A 40 kg service robot rolls partly on swivel castors that are taller than the space under its base plate. This bracket holds one castor above an opening in that plate.

- Castor: 100 high from floor to the top of its plate; plate 60 x 60 with four 6.2 holes on a 48 square; wheel 75 x 25, its axle 24 off the swivel axis. It must swivel freely all round.
- Base plate: top face 32 above the floor. The opening is 128 wide at the swivel axis and runs outward to the plate's edge.
- Two M4 threads in the base plate, 84 to each side of the swivel axis, on a line across the opening.
- Worst load: the whole robot on one castor, 400 N upward.
- Castors wear and are changed from below, with no access above.
- Quantity: 8,000 a year.

The castor's top is 68 above the base plate, so the bracket is a hat: a crown, two legs and two feet. It is laser cut from 3 mm S235, bent four times and zinc plated.

The wheel sweeps a radius of about 62. The legs' inner faces stand 65 from the axis, which leaves 3 mm. The other two sides stay open.

The crown is 66 wide. With the wheel swung toward one leg, the 400 N stands under one row of bolts, 42.5 from that leg and 90.5 from the other. Treated as a simple beam, the crown sees 400 N x 42.5 x 90.5 / 133 = 11.6 N m there. Across the row of nut holes that is about 159 MPa, two thirds of the steel's yield.

Four 8.7 holes take M6 clinch nuts. The nuts stay put, so the castor's screws come out from below. Each foot has one 4.5 hole for its M4 screw.

CAD program (CadQuery, mm):

```python
"""Castor bracket."""

import cadquery as cq

CLEAR = {3: 3.4, 4: 4.5, 5: 5.5, 6: 6.6}  # clearance holes
CLINCH_HOLE = {3: 4.2, 4: 5.4, 6: 8.7}  # for self-clinching nuts and standoffs
PLATE_Z = 28
PLATE_T = 4
PLATE_TOP = PLATE_Z + PLATE_T
HAT_T, HAT_W, HAT_SPAN, HAT_FOOT, HAT_SCREW = 3, 66, 68, 26, 84  # castor bracket: half span over its legs, screw off its middle
CASTOR_H = 100  # total height, floor to plate top
CASTOR_HX = 48  # bolt holes apart, along the plate's length
CASTOR_HY = 48  # bolt holes apart, along its width

BEND = 2 * HAT_T  # outer bend radius, the inner one is one thickness
INSIDE = HAT_SPAN - HAT_T  # inner face of a leg
BOTTOM = PLATE_TOP - CASTOR_H  # underside of the feet; the crown lies on z = 0

# Half of the bent sheet, from the middle of the crown out to the foot and back
bracket = (
    cq.Workplane("XZ")
    .moveTo(0, HAT_T)
    .lineTo(HAT_SPAN - BEND, HAT_T)
    .tangentArcPoint((HAT_SPAN, HAT_T - BEND), relative=False)
    .lineTo(HAT_SPAN, BOTTOM + BEND)
    .tangentArcPoint((INSIDE + BEND, BOTTOM + HAT_T), relative=False)
    .lineTo(HAT_SPAN + HAT_FOOT, BOTTOM + HAT_T)
    .lineTo(HAT_SPAN + HAT_FOOT, BOTTOM)
    .lineTo(INSIDE + BEND, BOTTOM)
    .tangentArcPoint((INSIDE, BOTTOM + BEND), relative=False)
    .lineTo(INSIDE, HAT_T - BEND)
    .tangentArcPoint((HAT_SPAN - BEND, 0), relative=False)
    .lineTo(0, 0)
    .close()
    .extrude(HAT_W / 2, both=True)
    .mirror("YZ", union=True)
)

# Screw holes in the feet
bracket = (
    bracket.faces(">Z")
    .workplane(origin=(0, 0, 0))
    .pushPoints([(HAT_SCREW, 0), (-HAT_SCREW, 0)])
    .hole(CLEAR[4])
)

# Clinch nut holes in the crown
bracket = (
    bracket.faces(">Z")
    .workplane(origin=(0, 0, 0))
    .rarray(CASTOR_HX, CASTOR_HY, 2, 2)
    .hole(CLINCH_HOLE[6])
)

result = bracket
```
